Four battery packs slide into a drone from front and rear, above its liquid tank. They need a floor.

1. Datum: the floor's top, at its centre; x runs lengthwise.
2. Each pack weighs 6.1 kg and slides along x on 12 mm wide runners at y = ±17 and ±163. A hard landing presses all four down with 1.3 kN.
3. Two M5 thumb screws hold each pack to the end face at x = ±193, at y = ±70 and ±110, 16 mm down.
4. Side panels bear at y = ±178, with M5 screws at x = ±60 and ±170, 48 mm down. The screws end in nuts on two rails inside, which carry the tank. 12 mm tubes cross at x = ±152, 19 mm down; they are pushed in from the side, and their ends are pressed flat, 18 mm wide.
5. A bulkhead across the middle takes M4 screws at x = 13, y = ±50 and ±160.
6. A rail between the packs has 24 × 5 mm tabs at x = ±60 and ±160.
7. The tank's head, 286 mm long and 348 mm wide, rises to 5.4 mm below the datum. Under the head the tank is 378 mm long, up to 29 mm below the datum; from 60 mm below, it spreads out wider than the floor. Foam pads of 90 × 16 mm, glued under the floor at (±76, ±157), hold the head down. Its vent stands at (102, 87).
8. 120 a year.

The fixings lie in the floor or on faces square to it, so one sheet with four flanges carries them. It is laser-cut and folded from 1.9 mm 5052-H32, which bends to a 2 mm inside radius without cracking. At 120 a year a pressing tool would not pay.

The flanges are 58 mm deep. That takes them past the side screws, 48 mm down, and makes the floor's edges stiff. Between them are 382 × 352 mm, so the tank fits inside with 2 mm all round.

Four windows of 144 × 108 mm save weight. They lie between the runners: each runner keeps a solid strip, either beside a flange or in the middle, where the bulkhead holds the floor up. One window also lets the vent breathe.

The thumb screws and the bulkhead's screws go into clinch nuts, because 1.9 mm is too thin for a thread that is used daily. The crossing tubes have 20 mm holes, which let their flat ends through, and touch nothing.

The part in CadQuery (millimetres):

```python
"""Battery tray. Built with its flanges up from z = 0, which is the floor's top once fitted: the tray is turned over about x and set over the tank's head."""

from math import radians, sqrt, tan
import cadquery as cq

CLEAR = {3: 3.4, 4: 4.5, 5: 5.5, 6: 6.6, 10: 10.5}
CLINCH_HOLE = {4: 5.4, 5: 6.4}
TAB_W = 24
TAB_PLAY = 0.25
quad = lambda x, y: [(x, y), (-x, y), (-x, -y), (x, -y)]
SKID_D = 22
SKID_Y = 367
SKID_LEAN = 10
HIP = (138, 760)
KNEE = (213, 152)
LEG_CLAMP_Z = 527
TIE_Z = 643
TIE_HOLE = 20
TIE_CLIP_REACH = 23
TRAY_TOP, TRAY_SIZE, TRAY_DROP, TRAY_T, BEND_R = 662, (386, 356), 58, 1.9, 2
TRAY_WINDOWS, TRAY_WINDOW = quad(102, 87), (144, 108)
CAGE_SCREWS = (-170, -60, 60, 170)
CAGE_SCREW_Z = 614
BULKHEAD_SCREW_X = 13
BULKHEAD_FOOT_SCREWS = (-160, -50, 50, 160)
GUIDE_T = 5
GUIDE_TABS = (-160, -60, 60, 160)
PACK_SIZE = (194, 174, 81)
PACK_SCREWS = (-20, 20)
PACK_SCREW_Z = 646
PACK_Y = GUIDE_T / 2 + 0.5 + PACK_SIZE[1] / 2

BULKHEAD_FOOT_HOLES = [(BULKHEAD_SCREW_X, y) for y in BULKHEAD_FOOT_SCREWS]


def on_skid_plane(x, z):
    return cq.Vector(x, SKID_Y - (z - SKID_D / 2) * tan(radians(SKID_LEAN)), z)


def stay_points():
    """The crossing tubes tie the drone's landing legs together, so a leg sets their place. This gives a point on the leg and the leg's direction."""
    knee, hip = on_skid_plane(*KNEE), on_skid_plane(*HIP)
    leg = (hip - knee).normalized()
    return knee + leg * ((LEG_CLAMP_Z - knee.z) / leg.z), leg


CLAMP_AT, LEG_WAY = stay_points()
TIE_WAY = (cq.Vector(0, 1, 0) - LEG_WAY * LEG_WAY.y).normalized()  # outward, square to the leg
TIE_CLIP_AT = CLAMP_AT + LEG_WAY * ((TIE_Z + TIE_WAY.z * TIE_CLIP_REACH - CLAMP_AT.z) / LEG_WAY.z)
TIE_EYE = TIE_CLIP_AT - TIE_WAY * TIE_CLIP_REACH


def bent_edge(thickness, radius, height, length):
    """A flange that leaves a sheet's edge at x = 0 and rises to the given height."""
    outer = thickness + radius
    s = sqrt(0.5)
    return (
        cq.Workplane("XZ")
        .moveTo(0, 0)
        .threePointArc((outer * s, outer * (1 - s)), (outer, outer))
        .lineTo(outer, height)
        .lineTo(radius, height)
        .lineTo(radius, outer)
        .threePointArc((radius * s, outer - radius * s), (0, thickness))
        .close()
        .extrude(length / 2, both=True)
    )


TRAY_FLAT = [size - 2 * (TRAY_T + BEND_R) for size in TRAY_SIZE]
END_HOLES = [(side * PACK_Y + y, PACK_SCREW_Z, CLINCH_HOLE[5]) for side in (1, -1) for y in PACK_SCREWS]
SIDE_HOLES = [*[(x, CAGE_SCREW_Z, CLEAR[5]) for x in CAGE_SCREWS], *[(side * TIE_EYE.x, TIE_Z, TIE_HOLE) for side in (1, -1)]]
TRAY_FLANGES = [*[(a, TRAY_FLAT[0] / 2, TRAY_FLAT[1], END_HOLES) for a in (0, 180)], *[(a, TRAY_FLAT[1] / 2, TRAY_FLAT[0], SIDE_HOLES) for a in (90, 270)]]


def tray_floor():
    windows = cq.Workplane("XY").pushPoints(TRAY_WINDOWS).rect(*TRAY_WINDOW).extrude(TRAY_T).edges("|Z").fillet(12)
    return (
        cq.Workplane("XY")
        .rect(*TRAY_FLAT)
        .extrude(TRAY_T)
        .cut(windows)
        .pushPoints(BULKHEAD_FOOT_HOLES)
        .circle(CLINCH_HOLE[4] / 2)
        .cutBlind(TRAY_T)
        .pushPoints([(x, 0) for x in GUIDE_TABS])
        .rect(TAB_W + TAB_PLAY, GUIDE_T + TAB_PLAY)
        .cutBlind(TRAY_T)
    )


tray = tray_floor()
for heading, distance, length, holes in TRAY_FLANGES:
    flange = bent_edge(TRAY_T, BEND_R, TRAY_DROP, length)
    for y, z, d in holes:
        flange = flange.cut(cq.Workplane("YZ").center(y, TRAY_TOP - z).circle(d / 2).extrude(10))
    tray = tray.union(flange.translate((distance, 0, 0)).rotate((0, 0, 0), (0, 0, 1), heading))

result = tray
```
